This lever carries a wheelchair's armrest and decides how far it swings. Datum: its axle; forward and up in mm, with the armrest down.

- It turns on a 12 mm pin.
- A 12 mm stop pin, fixed to the axle, stands 38 mm from the centre, at 10 forward and 37 up. It enters from the inner side and ends 0.75 mm short of the outer face, with a 1 mm chamfer. It must stop the armrest when down, and again after 80° of lift.
- The armrest's block lies flat against its outer side. Two M8 screws come through the block, at 82 and 118 forward, 51 up, and end in this part.
- When the backrest reclines, an actuator passes below: keep within 25 mm under the axle.

A rider pushing up puts 555 N on the armrest's tip, 382 mm forward. Six a year, indoors and out.

The stop takes the load: 555 N × 382 / 38 = 5.6 kN on one pin. The plate is 10 mm of 6061-T6, and the pin's full diameter meets 8.25 mm of it: that bears with 5,600 / (12 × 8.25) = 57 MPa. The same 10 mm gives the M8 screws 1.25 diameters of thread, so no nuts stand out toward the seat.

The pin runs in a curved slot on a 38 mm radius, 12.6 mm wide. Its ends are placed so that they meet the pin exactly at 0 and 80°. Beyond each end I leave a 10 mm wall, from a 16 mm lobe round the pin's last position. The forward lobe reaches 20 mm below the axle, inside the limit.

From the lobes the outline narrows to a 12 mm radius round the screws. The plate is all one flat profile, so it is laser-cut, slot included. The axle's hole is reamed and the threads tapped in a jig.

Left open, the slot is a finger trap: it lets a fingertip in, and closes on the pin with up to 5.6 kN. So a 2 mm aluminium sheet is glued over its outer face and laps it by 8 mm all round. The pin's end clears the sheet by 0.75 mm, and the sheet ends 52 mm forward, short of the block. The program shows the left arm; the right one is the same plate with the sheet on its other face.

The pin enters through the inner face, so only something fixed to the axle can cover the slot there. I ask the designer of the plate that holds the pin to widen it, less than 2 mm from my inner face, into a half disc of 50 mm radius above the axle, tilted 15° down in front. That covers the slot through the whole swing, and reaches 13 mm below the axle. Until it is there, the slot is still a finger trap from the inner side, and the armrest must not go into use.

CAD program (build123d, mm):

```python
"""Armrest arm, from its axle: x runs rearward, so forward is -x, and y runs up."""

import math
from build123d import *

Z = Vector(0, 0, 1)


def polar(radius, angle, centre=(0, 0)):
    return (centre[0] + radius * math.cos(math.radians(angle)), centre[1] + radius * math.sin(math.radians(angle)))


LEAD_IN = 0.5
PIN = 12  # ISO 7379 shoulder screws are the pins of levers and actuators
STOP_PIN = 12
ARMREST_UP = 80
ARMREST_T = 10
ARMREST_STOP_R = 38
ARMREST_STOP_ANGLE = 105
ARMREST_BOLTS = [(-118, 51), (-82, 51)]
COVER_T, COVER_LAP = 2, 8  # a sheet glued over the slot keeps fingers out


def outlined(*circles):
    """A face whose outline runs anticlockwise round circles (x, y, radius): 0 is a corner, a negative radius a hollow."""
    normals, cuts = [], []
    for a, b in zip(circles, circles[1:] + circles[:1]):
        normals.append(math.degrees(math.atan2(b[1] - a[1], b[0] - a[0]) - math.acos((a[2] - b[2]) / math.dist(a[:2], b[:2]))))
    for k, (x, y, r) in enumerate(circles):
        turn = (normals[k] - normals[k - 1]) % 360 - (360 if r < 0 else 0)
        cuts.append([Vector(*polar(r, normals[k - 1] + turn * f, (x, y))) for f in ((0, 0.5, 1) if r else (0,))])
    return joined(cuts)


def joined(cuts):
    """Arcs of three points and single corners, joined by straight lines into a face that looks up."""
    edges = []
    for cut, following in zip(cuts, cuts[1:] + cuts[:1]):
        if len(cut) == 3:
            edges.append(Edge.make_three_point_arc(*cut))
        if (cut[-1] - following[0]).length > 1e-6:
            edges.append(Edge.make_line(cut[-1], following[0]))
    face = Face(Wire(edges))
    return face if face.normal_at().Z > 0 else -face


def stop_slot(radius, start, swing, pin=STOP_PIN):
    """The arc in which a stop pin runs; its ends meet the pin after the given swing."""
    play = 0.3
    spare, w = math.degrees(play / radius), pin / 2 + play
    a, b = start + spare, start + swing - spare
    arc = lambda r, *angles: [Vector(*polar(r, t)) for t in angles]
    cap = lambda t, *turns: [Vector(*polar(w, t + u, polar(radius, t))) for u in turns]
    return joined([arc(radius + w, a, (a + b) / 2, b), cap(b, 0, 90, 180), arc(radius - w, b, (a + b) / 2, a), cap(a, 180, 270, 360)])


def pad(face, start, end, plane=Plane.XY, mode=Mode.ADD):
    """Extrudes a face between two heights over a plane."""
    extrude(plane.offset(start) * face, end - start, dir=plane.z_dir, mode=mode)


def pocket(face, start, end, plane=Plane.XY):
    pad(face, start, end, plane, Mode.SUBTRACT)


def holes(d, *points):
    """Through holes along z."""
    with Locations(*points):
        Hole(d / 2)


def boss(d, length, way, *starts, mode=Mode.ADD):
    with Locations(*[Plane(Vector(p), z_dir=way).location for p in starts]):
        Cylinder(d / 2, length, align=(Align.CENTER, Align.CENTER, Align.MIN), mode=mode)


def bores(d, depth, way, *starts):
    boss(d, depth, way, *starts, mode=Mode.SUBTRACT)


def funnels(mouth, d, way, *starts):
    with Locations(*[Plane(Vector(p), z_dir=way).location for p in starts]):
        Cone(mouth / 2, d / 2, (mouth - d) / 2, align=(Align.CENTER, Align.CENTER, Align.MIN), mode=Mode.SUBTRACT)


def reamed(d, length, *starts, way=Z):
    """H7 holes right through, with a lead-in at both mouths."""
    bores(d, length, way, *starts)
    funnels(d + 2 * LEAD_IN, d, way, *starts)
    funnels(d + 2 * LEAD_IN, d, -way, *[Vector(p) + way * length for p in starts])


with BuildPart() as arm:
    upper, lower = [(*polar(ARMREST_STOP_R + 2, ARMREST_STOP_ANGLE + swing), 16) for swing in (0, ARMREST_UP)]
    pad(outlined((0, 0, 16), upper, (*ARMREST_BOLTS[1], 12), (*ARMREST_BOLTS[0], 12), lower), 0, ARMREST_T)
    reamed(PIN, ARMREST_T, (0, 0))
    holes(8, *ARMREST_BOLTS)
    pocket(stop_slot(ARMREST_STOP_R, ARMREST_STOP_ANGLE, ARMREST_UP), 0, ARMREST_T)
    # The cover lies on the outer face, which is the upper one on the left arm and the lower one on the right
    pad(stop_slot(ARMREST_STOP_R, ARMREST_STOP_ANGLE, ARMREST_UP, STOP_PIN + 2 * COVER_LAP), ARMREST_T, ARMREST_T + COVER_T)

result = arm.part
```
